Two guides, 270 mm apart on the outside of a 4 mm steel plate, carry an upright 10 mm steel rod that rises 9 mm to keep a circuit breaker from closing while its truck is between positions. The rod's axis is 10 mm from the plate; under the lower guide a spring of 13 mm outside diameter pushes with up to 19 x 0.53 = 10 N, and from the spring's end to a retaining clip above there are 14 mm of rod. If the closing coil fires against the lock, the rod's top is pushed sideways, along the plate, with 90 x 30/21 = 130 N, 23 mm above the upper guide's middle, which loads that guide with about 140 N; the air is at times damp, nobody greases the rod later, and 4,000 identical guides are needed a year.

A steel rod that must still slide after years in damp air calls for a guide that doesn't rust or seize, so I choose brass. Drawn flat bar of 20 x 12 mm already has the section; it is sawn to 36 mm and drilled in a jig, and needs no coating.

The rod's hole is 10.2 mm, for an easy fit. It lies in the middle of the 20 mm width, which puts the axis 10 mm from the plate, and the block can be fitted either way round.

A height of 12 mm leaves 2 mm below the retaining clip. It is also enough bearing: 140 / (12 x 10) = 1.2 MPa when the coil fires against the lock. The spring sits fully on the block's underside.

Two M4 threads, 12 mm to each side of the rod, take screws through the plate. They lie in line with the sideways push, and 4.9 mm of brass remains between each of them and the rod's hole.

CAD program (CadQuery, mm):

```python
"""Rod guide."""

import cadquery as cq

FEELER_ROD_D = 10
ROD_GUIDE_HOLES = ((-12, 0), (12, 0))

guide = (
    cq.Workplane("XY")
    .box(20, 36, 12)
    .faces(">Z")
    .workplane(origin=(0, 0, 0))
    .hole(FEELER_ROD_D + 0.2)
    .faces(">X")
    .workplane(origin=(0, 0, 0))
    .pushPoints(ROD_GUIDE_HOLES)
    .hole(4)
)

result = guide
```
